Half of a toggle clamp's closed housing; 600 a year. Datum: arm pivot on the joint plane; x to nose, y to rear, z outward; mm.
- Bushes: 17 at (0, 0), flanged inside; 11.6 at (−31, 6).
- Cranks sweep to z 9.3: radius 25.5 about the first, from 0 to 110°; 27.3 about the second, from 42 to 177°.
- Roller, 14 diameter: y 19, x −25.1 to 18.4, z to 13.6. Its track, 4.2 × 49.8, centred (−2.8, 28.1), reaches z 15.5.
- Clevis, which carries the roller: 13 wide, z to 5.5; its tail, 10 × 7, reaches x −63.1.
- Stop plate 17 × 13 × 2.8: face at x 27.4, y 19. From the nose, a punch unlocks the toggle through the plate's 6 mm hole, whose plug has a 7.5 rim.
- Cylinder at x −67: pilot 24 × 2.5, rod 10; M4 at y −2 and 40, z 11.
- Jig seats y −3 and 41: M5 at x −22 and −40, z 12.5.
- Sensor opening to the rear: x −61 to −49, z to 6.5. Its cover, y 45.5: M4 at x −50, z 12.5.
- Lower half: 4 mm pins (−62, −2), (17, 35); 5 mm pin (14.5, −10.1); M4 threads (−15, 2), (7, 35.5).
- Arm passes at z 18.
- Loads: track 2.1 kN, arm bush 1.6 kN, stop 1.7 kN shared.

At 600 a year a casting die doesn't pay, and the bush and track seats need machining anyway, so I mill the shell from plate. The stop's load lands on a nose wall only 2.8 mm thick, which asks for 7075-T6.

The outside stands at z = 17, 1 mm clear of the arm. Inside I step the depth to suit what moves there. The cranks get a room 9.5 deep, which leaves 7.5 mm of floor to hold the bushes. Only the roller's channel goes down to 13.8, and only the track's pocket to 15.5. The pocket's rear wall backs the track over its whole height, since the thrust goes that way.

The holes for the lower half's pins are 0.03 oversize, so that this shell slides on and comes off again. The two joining screws sit in counterbores 4.5 deep; their 4 mm heads stay below the surface, where the arm sweeps over them.

The model, in CadQuery:

```python
"""Upper shell."""

import cadquery as cq
from math import acos, asin, atan2, cos, degrees, dist, radians, sin, sqrt, tan

SLIP = 0.03  # goes on the hole where a pin of standard size slides
EDGE, SEAM = 0.4, 0.2  # broken edges, outside and along the joint of the shells
PITCH = {4: 0.7, 5: 0.8}
CLEAR = {4: 4.5, 5: 5.5}
RUN_OUT = 2  # pitches that a blind hole is drilled past its thread
MOUTH = 0.5  # by which a thread's countersink is wider than the thread
POINT = 140  # angle of a drill's point
CRANK = 18
LINK = 19
ROD_Y = 19
OPENING = 105
STROKE = 42  # ends 0.4 past dead centre, within 0.1: stop ground, its seat, the clevis's nose and the crank's eye each held to 0.03
OVERRUN = 1.5  # the room that the linkage has past the open end, where the bumper gives
LEVER_AT = (-31, 6)
LEVER_CRANK = 22.3
LEVER_LINK = 17
LINK_PIN_BACK = 16  # behind the roller pin
HALF = 17
HEAD_END, NOSE = -67, 33
FRONT, BACK = -15, 45.5
FOOT_FRONT, NECK_FRONT = -7, -7.5
FRONT_SLOPE, FRONT_R = 27, 25
BACK_SLOPE, BACK_SLOPE_X = 15, -7
NOSE_R = 14
SEAT_X, SEAT_L = -17, 28
SEAT_FRONT, SEAT_SPAN = -3, 44
SEAT_BACK = SEAT_FRONT + SEAT_SPAN
MOUNT_STEP, MOUNT_Z, MOUNT_DEPTH = 18, 12.5, 7.5  # mounting seats: M5 on 18 x 25
MOUNT_X = [SEAT_X - SEAT_L / 2 + s * MOUNT_STEP / 2 for s in (1, -1)]
SHELL_SCREWS = [(-15, 2), (7, 35.5)]  # the second lies under the arm when that is open
SHELL_BORE_D = 8
SHELL_BORE_DEPTH = 4.5
DOWELS = [(-62, -2), (17, 35)]
DOWEL_D = 4
DOWEL_DEPTH = 6
ROOM_DEPTH, ROOM_GAP, ROOM_R = 9.5, 0.7, 3.5
ROOM_X, ROOM_FRONT = (-61.5, 26), 10.5
CHANNEL_DEPTH, CHANNEL_FRONT = 13.8, 11.95
TRACK_X = -2.8
TRACK_L = 50.4
TRACK_W = 4.2
TRACK_DEPTH = 15.5
STOP_T, STOP_W, STOP_H, STOP_PLAY = 2.8, 17, 13, 0.3
ARM_STOP_D = 5
ARM_STOP_DEPTH = 13
ARM_STOP_X = 14.5
ARM_STOP_BACK = 1.2  # degrees beyond the crank's dead centre, so that the closing stop alone sets the lock
GATE_W, GATE_DEPTH = 14, (STOP_H + STOP_PLAY) / 2  # the way to the stop
RELEASE_MOUTH_D = 8
WINDOW_X, WINDOW_L, WINDOW_DEPTH = -55, 12, 6.5  # for the optional sensor
ROD_WAY_D, PILOT_DEPTH = 11, 2.7  # the rim of the rod's way traps the rod bush
TAIL_WAY_W, TAIL_WAY_DEPTH = 11.5, 4  # lets the clevis's tail into the end wall
COVER_SCREW_X, COVER_THREAD = -50, 6.1
FLANGE_HOLES, FLANGE_THREAD = (42, 22), 9
GUIDE_D = 24
CLEVIS_NOSE = 9
ROLLER_D = 14
BOSS_D = 14.5
STUD_EYE_R = 5
HUB_R = 8.5
EYE_R = 7
ARM_BUSH_D, ARM_BUSH_FLANGE = 17, (20, 1)
LEVER_BUSH_D = 11.6


def polar(r, angle, about=(0, 0)):
    return about[0] + r * cos(radians(angle)), about[1] + r * sin(radians(angle))


def heading(a, b):
    return degrees(atan2(b[1] - a[1], b[0] - a[0]))


def roller_x(arm_angle):
    """Where the roller pin stands at an angle of the arm."""
    x, y = polar(CRANK, arm_angle)
    return x - sqrt(LINK**2 - (ROD_Y - y) ** 2)


def lever_crank_angle(roller):
    """How the lever's cranks stand at a place of the roller pin."""
    pin = (roller - LINK_PIN_BACK, ROD_Y)
    span = dist(LEVER_AT, pin)
    return heading(LEVER_AT, pin) + degrees(acos((LEVER_CRANK**2 + span**2 - LEVER_LINK**2) / (2 * LEVER_CRANK * span)))


OPEN_X = roller_x(OPENING)
SHUT_X = OPEN_X + STROKE
CRANK_SHUT, CRANK_OVERRUN = (lever_crank_angle(x) for x in (SHUT_X, OPEN_X - OVERRUN))
STOP_X = SHUT_X + CLEVIS_NOSE
CRANK_TAPER = asin((HUB_R - EYE_R) / CRANK)
FLANK_SLOPE = CRANK_TAPER - radians(ARM_STOP_BACK)  # of the crank's flank, where it would meet the arm stop
ARM_STOP_AT = (ARM_STOP_X, ARM_STOP_X * tan(FLANK_SLOPE) - (HUB_R + ARM_STOP_D / 2) / cos(FLANK_SLOPE))
TRACK_Y = ROD_Y + (ROLLER_D + TRACK_W) / 2
ROOM_BACK = TRACK_Y + TRACK_W / 2  # backs the track over its whole height
FLANGE_Y = (ROD_Y - FLANGE_HOLES[0] / 2, ROD_Y + FLANGE_HOLES[0] / 2)


def rounded(*corners):
    """A polygon through (x, y) or (x, y, radius)."""
    shape = cq.Sketch().polygon([c[:2] for c in corners + corners[:1]])
    for x, y, *radius in corners:
        if radius:
            corner = cq.selectors.NearestToPointSelector((x, y, 0))
            shape = shape.reset().vertices(corner).fillet(radius[0])
    return shape.reset()


def hull(*circles):
    """The outline that a belt takes round circles (x, y, radius), listed anticlockwise."""
    pairs = list(zip(circles, circles[1:] + circles[:1]))
    normals = [heading(a, b) - degrees(acos(max(-1, min(1, round((a[2] - b[2]) / dist(a[:2], b[:2]), 12))))) for a, b in pairs]
    outline = cq.Workplane("XY").moveTo(*polar(circles[0][2], normals[-1], circles[0]))
    for k, (a, b) in enumerate(pairs):
        turn = (normals[k] - normals[k - 1]) % 360
        end = polar(a[2], normals[k], a)
        outline = outline.threePointArc(polar(a[2], normals[k - 1] + turn / 2, a), end)
        following = polar(b[2], normals[k], b)
        if k < len(pairs) - 1 and dist(end, following) > 0.01:
            outline = outline.lineTo(*following)
    return outline.close()


def turned(*points):
    """Revolves an outline of (diameter, z) about z."""
    return (
        cq.Workplane("XZ")
        .polyline([(d / 2, z) for d, z in points])
        .close()
        .revolve(360, (0, 0, 0), (0, 1, 0))
        .val()
    )


def drilled(d, depth):
    """The room of a blind hole, with the drill's point, down from z = 0."""
    return turned((0, 0), (d, 0), (d, -depth), (0, -depth - d / 2 / tan(radians(POINT / 2))))


def tapped(d, depth):
    """The room of a blind metric thread with its countersink and tap drill, down from z = 0."""
    drill = d - PITCH[d]
    bottom = depth + RUN_OUT * PITCH[d]
    return turned(
        (0, 0), (d + MOUTH, 0), (d, -MOUTH / 2), (d, -depth),
        (drill, -depth), (drill, -bottom), (0, -bottom - drill / 2 / tan(radians(POINT / 2))),
    )


def facing(point, normal):
    return cq.Location(cq.Plane(origin=point, normal=normal))


def head_outline():
    seat_end = SEAT_X - SEAT_L
    front_corner = SEAT_X + (NECK_FRONT - FRONT) / tan(radians(FRONT_SLOPE))
    back_corner = BACK - (NOSE - BACK_SLOPE_X) * tan(radians(BACK_SLOPE))
    return rounded(
        (HEAD_END, FOOT_FRONT), (seat_end, FOOT_FRONT), (seat_end, SEAT_FRONT), (SEAT_X, SEAT_FRONT), (SEAT_X, NECK_FRONT),
        (front_corner, FRONT, FRONT_R), (NOSE, FRONT, NOSE_R), (NOSE, back_corner, NOSE_R), (BACK_SLOPE_X, BACK, FRONT_R),
        (SEAT_X, BACK), (SEAT_X, SEAT_BACK), (seat_end, SEAT_BACK), (seat_end, BACK), (HEAD_END, BACK),
    )


def room():
    """The way of the clevis, and what the arm's crank and the lever's cranks sweep."""
    eye = STUD_EYE_R + ROOM_GAP
    way = rounded(
        (ROOM_X[0], ROOM_FRONT, ROOM_R), (ROOM_X[1], ROOM_FRONT, ROOM_R),
        (ROOM_X[1], ROOM_BACK, ROOM_R), (ROOM_X[0], ROOM_BACK, ROOM_R),
    )
    reach, wide_open = ROOM_X[1] - CRANK, OPENING + degrees(OVERRUN / CRANK)
    arm = hull((0, 0, ARM_BUSH_FLANGE[0] / 2 + 0.5), (CRANK, 0, reach), (CRANK, ROD_Y, reach), (*polar(CRANK, wide_open), reach))
    shut, wide = (polar(LEVER_CRANK, a, LEVER_AT) for a in (CRANK_SHUT - 1, CRANK_OVERRUN))
    lever = hull((*LEVER_AT, BOSS_D / 2 + 0.4), (*shut, eye), (*LEVER_AT, LEVER_CRANK + eye), (*wide, eye))
    return (
        cq.Workplane("XY").placeSketch(way).extrude(ROOM_DEPTH)
        .union(arm.extrude(ROOM_DEPTH))
        .union(lever.extrude(ROOM_DEPTH))
    )


def channel_outline():
    end = OPEN_X - OVERRUN - ROLLER_D / 2
    return rounded((end, CHANNEL_FRONT, ROLLER_D / 2), (ROOM_X[1], CHANNEL_FRONT, ROLLER_D / 2), (ROOM_X[1], ROOM_BACK, ROOM_R), (end, ROOM_BACK, ROOM_R))


def stop_seat():
    seat = (
        cq.Workplane("XY")
        .center(STOP_X + STOP_T / 2 - STOP_PLAY / 2, ROD_Y)
        .slot2D(STOP_W + STOP_T + STOP_PLAY, STOP_T + STOP_PLAY, 90)
        .extrude(GATE_DEPTH)
    )
    gate = (
        cq.Workplane("XY")
        .center(ROOM_X[1], ROD_Y)
        .rect(2 * (STOP_X + 1 - ROOM_X[1]), GATE_W)
        .extrude(GATE_DEPTH)
    )
    return seat.union(gate)


def is_broken(edge):
    """The edges of the seats and of the head's end stay sharp."""
    x = edge.Center().x
    return not (SEAT_X - SEAT_L - 0.1 < x < SEAT_X + 0.1 or x < HEAD_END + 0.1)


upper = cq.Workplane("XY").placeSketch(head_outline()).extrude(HALF)
upper = upper.faces(">Z").edges().filter(is_broken).chamfer(EDGE)
upper = upper.faces("<Z").edges().filter(is_broken).chamfer(SEAM)

upper = (
    upper.cut(room())
    .cut(cq.Workplane("XY").placeSketch(channel_outline()).extrude(CHANNEL_DEPTH))
    .cut(cq.Workplane("XY").center(TRACK_X, TRACK_Y).slot2D(TRACK_L, TRACK_W).extrude(TRACK_DEPTH))
    .cut(stop_seat())
    .cut(
        cq.Workplane("XY", origin=(WINDOW_X, (ROD_Y + BACK + 5) / 2, 0))
        .box(WINDOW_L, BACK + 5 - ROD_Y, 2 * WINDOW_DEPTH)
    )
    .cut(
        cq.Workplane("XY", origin=(HEAD_END, ROD_Y, 0))
        .box(ROOM_X[0] + 1 - HEAD_END, TAIL_WAY_W, 2 * TAIL_WAY_DEPTH, centered=(False, True, True))
    )
)

# Bush seats, and holes for the dowels and the arm's stop
upper = upper.cut(cq.Workplane("XY").circle(ARM_BUSH_D / 2).extrude(HALF))
upper = upper.cut(cq.Workplane("XY").center(*LEVER_AT).circle(LEVER_BUSH_D / 2).extrude(HALF))
for at in DOWELS:
    upper = upper.cut(drilled(DOWEL_D + SLIP, DOWEL_DEPTH).moved(facing((*at, 0), (0, 0, -1))))
upper = upper.cut(drilled(ARM_STOP_D + SLIP, ARM_STOP_DEPTH).moved(facing((*ARM_STOP_AT, 0), (0, 0, -1))))

# Half of the rod guide's pilot, of the rod's way and of the release hole
for x, d, length in (
    (HEAD_END, GUIDE_D, PILOT_DEPTH),
    (HEAD_END, ROD_WAY_D, ROOM_X[0] + 1 - HEAD_END),
    (STOP_X + STOP_T, RELEASE_MOUTH_D, NOSE - STOP_X - STOP_T),
):
    upper = upper.cut(cq.Workplane("YZ", origin=(x, ROD_Y, 0)).circle(d / 2).extrude(length))

# Threads of both seats, the cover and the flange
for x in MOUNT_X:
    for y, way in ((SEAT_FRONT, -1), (SEAT_BACK, 1)):
        upper = upper.cut(tapped(5, MOUNT_DEPTH).moved(facing((x, y, MOUNT_Z), (0, way, 0))))
upper = upper.cut(tapped(4, COVER_THREAD).moved(facing((COVER_SCREW_X, BACK, MOUNT_Z), (0, 1, 0))))
for y in FLANGE_Y:
    upper = upper.cut(tapped(4, FLANGE_THREAD).moved(facing((HEAD_END, y, FLANGE_HOLES[1] / 2), (-1, 0, 0))))

upper = (
    upper.copyWorkplane(cq.Workplane("XY", origin=(0, 0, HALF)))
    .pushPoints(SHELL_SCREWS)
    .cboreHole(CLEAR[4], SHELL_BORE_D, SHELL_BORE_DEPTH)
)

result = upper
```
